- Job: part the soil ahead of an earth rod that is hammered into the ground. It screws onto the rod's lower end and stays buried.
- Rod: 5/8-11 UNC 2A thread, 29 mm long from the end face, above it a 14.29 mm shank. The end face is flat, 12.5 mm across, with a 1.7 mm chamfer at 45 degrees.
- The rod's end face must bear on the tip before the thread jams. Turns left outside are allowed, as they are copper-covered.
- A sleeve 22.4 mm across follows 1170 mm above the rod's end face. The hole should be no wider than that, and preferably narrower, to keep soil close to the rod.
- Loads: repeated blows of 30 kN through the end face; a 6.7 kN pull on withdrawal.
- Soil with stones. Rust after driving is acceptable.
- 50,000 a year.

The blow puts 30,000/123 = 244 MPa on the floor under the rod, and stones wear the point, so I use C45, turned from bar, quenched, tempered and blued. The body is 20 mm across, which keeps the hole narrower than the sleeve behind it.

The cone is 60 degrees, with its apex rounded to 0.6 mm so that it survives the quench. The whole tip is 39 mm long. The socket is 22.5 mm deep with a flat floor. Its last 4 mm are a 16.2 mm relief, so the thread is full to its end and the rod reaches the floor. That leaves 18.5 mm of thread.

The relief's corner is about 1.5 mm from the cone, so the socket can't go much deeper, and 6.5 mm of the rod's thread stays outside. The ring around the relief has at least 100 mm², so a 6.7 kN pull gives at most 67 MPa.

The part in build123d (millimetres):

```python
"""Tip. Point down, its nose at z = 0 and the rod's end face at z = FOOT_Z, with a blind threaded socket; the rod's last turns stand above it, in the hole that it opens."""

from math import radians, sin, tan
from build123d import *

THREAD_D = 15.875
MOUTH_D = 16.2  # lead-in of the socket's thread, just clear of the tap
TIP_D = 20
TIP_L = 39
TIP_ANGLE = 60
TIP_NOSE = 0.6
TIP_EDGE = 0.6
SOCKET_L = 22.5  # as deep as the cone allows; the rod stands on its flat floor
RELIEF_D, RELIEF_W = 16.2, 4  # the thread runs out here at full depth, so that the rod reaches the floor
APEX_Z = TIP_NOSE - TIP_NOSE / sin(radians(TIP_ANGLE / 2))  # of the cone, before its nose is rounded
SHOULDER_Z = APEX_Z + TIP_D / 2 / tan(radians(TIP_ANGLE / 2))
FOOT_Z = TIP_L - SOCKET_L
STANDING = (Align.CENTER, Align.CENTER, Align.MIN)

with BuildPart() as tip:
    with BuildSketch(Plane.XZ) as outline:
        Polygon((0, APEX_Z), (TIP_D / 2, SHOULDER_Z), (TIP_D / 2, TIP_L),
                (-TIP_D / 2, TIP_L), (-TIP_D / 2, SHOULDER_Z), align=None)
        fillet(outline.vertices().group_by(Axis.Y)[0], TIP_NOSE)
        fillet(outline.vertices().group_by(Axis.Y)[-1], TIP_EDGE)
        split(bisect_by=Plane.YZ)
    revolve(axis=Axis.Z)
    with Locations((0, 0, TIP_L)):
        CounterSinkHole(THREAD_D / 2, MOUTH_D / 2, SOCKET_L, counter_sink_angle=90)
    with Locations((0, 0, FOOT_Z)):
        Cylinder(RELIEF_D / 2, RELIEF_W, align=STANDING, mode=Mode.SUBTRACT)

result = tip.part
```
